Behind the grille on a robot's right flank, the curved skin needs a flat, tight seat for a loudspeaker. Design the piece between them.

Datum: centre of the seat, depth measured outward to the skin. The skin's inner face lies 21 mm out at the middle and 13 to 20 mm at the corners of an 84 mm square; its exact curve comes with the shell's surface data. The shell is 4 mm polyamide and may not get screw holes. Its ten sound slots form a rounded field 67 mm wide and 71 mm high about the same centre.

On the seat lie a speaker with a 66 mm square frame and a 56 mm cone, and round it an 84 mm square enclosure with 8 mm corners. Four M3 screws on a 53 mm square hold both, and must come out again for service. Together they weigh about 0.2 kg. We build 100 a year.

A flat seat on one side and a free curve on the other make this a print: ABS, laid on its seat. The curved side follows the shell less a 0.1 mm glue line and is bonded, so the skin stays free of screws.

The outline repeats the enclosure's 84 mm square, so that this closes all round on the seat. The opening there is 62 mm, wider than the cone, yet it leaves 4.5 mm of wall to the screw holes. These are 4 mm wide and 7 mm deep, for M3 heat-set inserts.

The slots spread wider than 62 mm. So the opening flares, only below the screw holes, and reaches 76 mm at 16 mm depth. That opens the slot field to the speaker but for the tips of the end slots, and still leaves 4 mm of wall at the middle of each side.

The part in build123d (millimetres):

```python
"""Right speaker pod."""

import math
from functools import cache
from build123d import *

BODY = (
    (45, 0, 230, -252, 15, 232, 3.0, 2.8),
    (52, 0, 243, -276, 12, 247, 3.1, 2.8),
    (103, 13, 275, -294, 11, 260, 3.0, 2.7),
    (141, 44, 292, -300, 12, 264, 2.8, 2.6),
    (169, 64, 295, -291, 13, 265, 2.8, 2.5),
    (175, 79, 293, -257, 13, 265, 3.1, 2.5),
    (181, 91, 291, -229, 14, 265, 3.4, 2.5),
    (222, 80, 285, -219, 15, 264, 3.7, 2.5),
    (297, 50, 270, -205, 16, 261, 3.8, 2.5),
    (388, 20, 244, -187, 18, 254, 4.0, 2.5),
    (481, 0, 211, -176, 19, 241, 4.1, 2.5),
    (565, 0, 181, -166, 22, 222, 4.2, 2.6),
    (633, 0, 168, -149, 25, 207, 4.3, 2.7),
    (678, 0, 165, -122, 29, 203, 3.8, 2.7),
    (708, 0, 177, -124, 36, 207, 2.7, 2.6),
    (732, 0, 198, -186, 33, 224, 2.1, 2.4),
    (774, 0, 224, -229, 15, 243, 2.4, 2.2),
    (831, 0, 238, -232, -6, 245, 3.0, 2.2),
    (890, 0, 239, -211, -21, 224, 3.3, 2.1),
    (945, 0, 218, -200, -45, 178, 3.3, 2.0),
    (992, 0, 179, -186, -63, 110, 3.1, 2.0),
    (1026, 0, 119, -162, -74, 32, 2.8, 2.0),
    (1042, 0, 48, -108, -66, -19, 2.0, 2.0),
    (1043, 0, 8, -70, -62, -54, 2.0, 2.0),
)
SHELL_WALL = 4
SKIRT_Z = BODY[0][0]
SPEAKER_SLOTS = (-37, 240, 4, 7.6, [32, 48, 58, 64, 67, 67, 64, 58, 48, 32])
SPEAKER_X = 268
SPEAKER_PITCH = 53
SPEAKER_POD = 84
FACE = Location((0, -161, 894), (90 - 16, 0, 0))
VISOR = ((-22, 219, 159, 2.2, 0), (-14, 216, 157, 2.2, 0), (-1, 207, 151, 2.2, 0), (11, 188, 137, 2.5, 0), (17, 166, 118, 3.6, 0), (19, 150, 105, 8, 0.01),
         (18, 143, 98, 12, 0.02), (12, 140, 93, 14, 0.01), (7, 137, 87, 18, 0), (3, 133, 82, 22, 0), (-1, 129, 77, 24, 0))
FACE_RIM = VISOR[0][0] - 0.3  # the flat of the head: the visor stands on its tabs, with its edge clear
GLUE_LINE = 0.1


@cache
def blend(rows, u):
    """The row at u, from 0 to len(rows) - 1, on the cubic B-spline that the rows control."""
    beyond = lambda a, b: [2 * p - q for p, q in zip(a, b)]
    padded = [beyond(rows[0], rows[1]), *rows, beyond(rows[-1], rows[-2])]
    k = min(max(int(u), 0), len(rows) - 2)
    t = u - k
    weights = ((1 - t) ** 3, 3 * t ** 3 - 6 * t * t + 4, -3 * t ** 3 + 3 * t * t + 3 * t + 1, t ** 3)
    return [sum(w * v for w, v in zip(weights, column)) / 6 for column in zip(*padded[k:k + 4])]


def oval(turn, fullness):
    c, s = math.cos(turn), math.sin(turn)
    r = (abs(c) ** fullness + abs(s) ** fullness) ** (-1 / fullness)
    return r * c, r * s


def body_point(u, turn):
    z, rise, half, front, widest, back, full_front, full_back = blend(BODY, u)
    ahead = math.sin(turn) < 0
    x, y = oval(turn, full_front if ahead else full_back)
    return Vector(half * x, widest + y * (widest - front if ahead else back - widest), z + rise * (x ** 4 if ahead else 1))


def normal(point, u, turn, step=0.01):
    return (point(u, turn + step) - point(u, turn - step)).cross(point(u + step, turn) - point(u - step, turn)).normalized()


def loop(point, u, wall, count, level=None, arcs=1):
    """A closed section in so many arcs, wall inside the surface; level lays it flat at that z."""
    turns = [math.pi / 2 + 2 * math.pi * k / count for k in range(count)]
    points = [point(u, t) - normal(point, u, t) * wall for t in turns]
    if level is not None:
        ways = [(point(u + 0.01, t) - point(u, t)).normalized() for t in turns]
        if min(abs(w.Z) for w in ways) > 0.6:
            points = [p + w * ((level - p.Z) / w.Z) for p, w in zip(points, ways)]
        points = [Vector(p.X, p.Y, level) for p in points]
    if arcs == 1:
        return Wire([Edge.make_spline(points, periodic=True, parameters=list(range(count + 1)))])
    at, span = lambda k: points[k % count], count // arcs
    slope = lambda k: ((at(k + 1) - at(k - 1)) * 8 - at(k + 2) + at(k - 2)) / 12
    return Wire([Edge.make_spline([at(k + i) for i in range(span + 1)], [slope(k), slope(k + span)], parameters=list(range(span + 1)), scale=False)
                 for k in range(span // 2, count, span)])


def sculpt(point, last, wall, sections, count, levels, arcs=1):
    """A solid lofted through sections from row 0 to row last, with flat ends at the two levels."""
    flat = {0: levels[0], sections: levels[1]}
    return Solid.make_loft([loop(point, last * k / sections, wall, count, flat.get(k), arcs) for k in range(sections + 1)])


@cache
def body(wall=0):
    """Body and head, wall inside the skin, with the flat that the visor sits on."""
    with BuildPart() as solid:
        add(sculpt(body_point, len(BODY) - 1, wall, 46, 48, (SKIRT_Z + wall, BODY[-1][0] - wall), 12))
        with BuildSketch(Plane(FACE).offset(FACE_RIM - wall)):
            Rectangle(600, 370)
        extrude(amount=150, mode=Mode.SUBTRACT)
    return solid.part


INSERT_L = {3: 6, 4: 8}
DOWN = (Align.CENTER, Align.CENTER, Align.MAX)


def square(x, y=None):
    return [(i * x / 2, j * (y or x) / 2) for i in (-1, 1) for j in (-1, 1)]


def speaker_plane(side):
    """z points into the body."""
    return Plane((side * SPEAKER_X, *SPEAKER_SLOTS[:2]), (0, -side, 0), (-side, 0, 0))


def pod(plane, wall, size, opening, inserts, thread):
    """A block from a flat seat out to the skin, with heat-set inserts."""
    with BuildPart() as block:
        with BuildSketch():
            RectangleRounded(*size, 8)
            add(opening, mode=Mode.SUBTRACT)
        extrude(amount=-40)
        add(plane.offset(-GLUE_LINE).location.inverse() * body(wall), mode=Mode.INTERSECT)
        with Locations(inserts):
            Hole((thread + 1) / 2, INSERT_L[thread] + 1)
    return block.part


@cache
def make_left_speaker_pod():
    with BuildPart() as duct:
        add(pod(speaker_plane(1), SHELL_WALL, (SPEAKER_POD, SPEAKER_POD), Face(Wire.make_circle(31)), square(SPEAKER_PITCH), 3))
        with Locations((0, 0, -8)):
            Cone(38, 30, 8, align=DOWN, mode=Mode.SUBTRACT)
        with Locations((0, 0, -16)):
            Cylinder(38, 20, align=DOWN, mode=Mode.SUBTRACT)
    return duct.part


part = make_left_speaker_pod()
plane = Plane.YZ

with BuildPart() as other:
    add(part)
    mirror(about=plane, mode=Mode.REPLACE)

result = other.part
```
